The shaft of a stepper motor whose rotor runs 0.1 mm from the stator. Positions are from the mounting face: plus toward the machine, minus into the motor.

- Output end: 19 mm across, to +55.4 mm, with an open keyway for a 6 x 6 mm key up to 32 mm long.
- Bearings, 20 mm bore and 15 mm wide, from -6 to -21 and from -143.6 to -158.6 mm.
- Rotor from -27 to -141 mm: four laminated cores with a 26 mm bore and a tab 4 mm wide and 1.5 mm high. They must sit tight and in line.
- Between the cores lie two ring magnets, 27 mm bore, magnetised along the axis. The shaft must not short-circuit them.
- Loads: 23 N m, and a belt pull of 300 N at +27.7 mm.
- The rotor is ground on the finished shaft. 10,000 a year.

Carbon steel would lead the magnets' flux past the teeth, so the shaft is stainless 303, which is practically non-magnetic and turns well.

The rotor seat is 26 mm thick. The belt pull bends it by about 0.0035 mm, little against a gap of 0.1 mm. The seat is knurled to 26.04 mm over the crests, so only these bite in the cores' bores, and they pass freely through the magnets. A groove 4.1 mm wide takes the tabs and lines the cores up. A 29 mm collar stops the first core on one side and the front bearing on the other.

The bearing seats are ground to 20.01 mm, with reliefs at their shoulders. Centre holes at both ends serve the grinding.

The output keyway is 3.5 mm deep and 38 mm long. It leaves a circle of 15.5 mm, in which 23 N m gives about 32 MPa.

CAD program (CadQuery, mm):

```python
"""Shaft. Origin: in the plane of the flange face. Both keyways face +x."""

import math
import cadquery as cq

FRONT_L = 22  # front bell, with its flange
STACK_L = 123  # stacked to this length within 0.25, whatever the count of sheets, and gauged under the tie screws' load
REAR_L = 20
BEARING_ID = 20
BEARING_W = 15
BEARING_SUNK = 6  # the front one, behind the flange face
WAVE_H = 2.4  # fitted, 100 N; 4.8 when free, 42 N/mm. Stack, bells and shaft stray by 0.45 at most: 80 to 120 N, and never within 1.2 of flat
SHIM_T = 0.5
CORE_BORE = 26
TAB_W = 4  # keys each lamination to the shaft
TAB_H = 1.5
ROTOR_CLEAR = 1  # to the front spigot; the rear one is 2 away, and 1.1 at the worst
SHAFT_D = 19
SHAFT_OUT = 55.4
SHAFT_CHAMFER = 0.8
KEYWAY_W = 6  # for a DIN 6885 key 6 x 6
KEYWAY_DEEP = 3.5
KEYWAY_L = 38
CENTRE_D = 2  # centre holes, DIN 332 A
CENTRE_MOUTH = 4.25
CENTRE_DEEP = 4.5
JOURNAL_D = BEARING_ID + 0.01  # 20 k5
COLLAR_D = 29
KNURL_D = CORE_BORE + 0.04  # over the crests, which alone bite: about 12 kN presses a core on
GROOVE_W = TAB_W + 0.1
GROOVE_DEEP = TAB_H + 0.3
UNDERCUT_W = 2  # grinding reliefs
UNDERCUT_DEEP = 0.3
REAR_WALL = 3
FRONT_SPIGOT_H = 4  # holds the circlip's groove
LEAD_IN = 0.5
EDGE_BREAK = 0.3
STOCK = 0.5  # cast on where a face is machined
STACK_FRONT = -FRONT_L
STACK_REAR = STACK_FRONT - STACK_L
ROTOR_FRONT = STACK_FRONT - FRONT_SPIGOT_H - ROTOR_CLEAR
FRONT_BEARING = -BEARING_SUNK - BEARING_W
REAR_SEAT_DEEP = REAR_L - REAR_WALL - STOCK
REAR_BEARING = STACK_REAR - REAR_SEAT_DEEP + SHIM_T + WAVE_H


REAR_SHOULDER = REAR_BEARING + BEARING_W
UNDERCUT_D = JOURNAL_D - 2 * UNDERCUT_DEEP
SHAFT_PROFILE = [
    (JOURNAL_D - 2 * SHAFT_CHAMFER, REAR_BEARING), (JOURNAL_D, REAR_BEARING + SHAFT_CHAMFER),
    (JOURNAL_D, REAR_SHOULDER - UNDERCUT_W), (UNDERCUT_D, REAR_SHOULDER - UNDERCUT_W), (UNDERCUT_D, REAR_SHOULDER),
    (KNURL_D - 2 * EDGE_BREAK, REAR_SHOULDER), (KNURL_D, REAR_SHOULDER + 3 * LEAD_IN), (KNURL_D, ROTOR_FRONT),
    (COLLAR_D, ROTOR_FRONT), (COLLAR_D, FRONT_BEARING),
    (UNDERCUT_D, FRONT_BEARING), (UNDERCUT_D, FRONT_BEARING + UNDERCUT_W), (JOURNAL_D, FRONT_BEARING + UNDERCUT_W),
    (JOURNAL_D, -LEAD_IN), (SHAFT_D, 0), (SHAFT_D, SHAFT_OUT - SHAFT_CHAMFER), (SHAFT_D - 2 * SHAFT_CHAMFER, SHAFT_OUT)]


def centre_hole(end, way):
    cone = (CENTRE_MOUTH - CENTRE_D) / 2 / math.tan(math.radians(30))
    return [(CENTRE_MOUTH, end), (CENTRE_D, end + way * cone), (CENTRE_D, end + way * CENTRE_DEEP), (0, end + way * (CENTRE_DEEP + 0.3 * CENTRE_D))]


half_section = [*reversed(centre_hole(REAR_BEARING, 1)), *SHAFT_PROFILE, *centre_hole(SHAFT_OUT, -1)]
keyway = (
    cq.Workplane("YZ", origin=(SHAFT_D / 2 - KEYWAY_DEEP, 0, SHAFT_OUT))
    .slot2D(2 * KEYWAY_L, KEYWAY_W, 90)
    .extrude(COLLAR_D)
)
groove = (
    cq.Workplane("YZ", origin=(CORE_BORE / 2 - GROOVE_DEEP, 0, (ROTOR_FRONT + REAR_SHOULDER) / 2))
    .slot2D(ROTOR_FRONT - REAR_SHOULDER + GROOVE_W, GROOVE_W, 90)
    .extrude(COLLAR_D)
)
shaft = (
    cq.Workplane("XZ")
    .polyline([(d / 2, z) for d, z in half_section])
    .close()
    .revolve(360, (0, 0, 0), (0, 1, 0))
    .cut(keyway)
    .cut(groove)
)

result = shaft
```
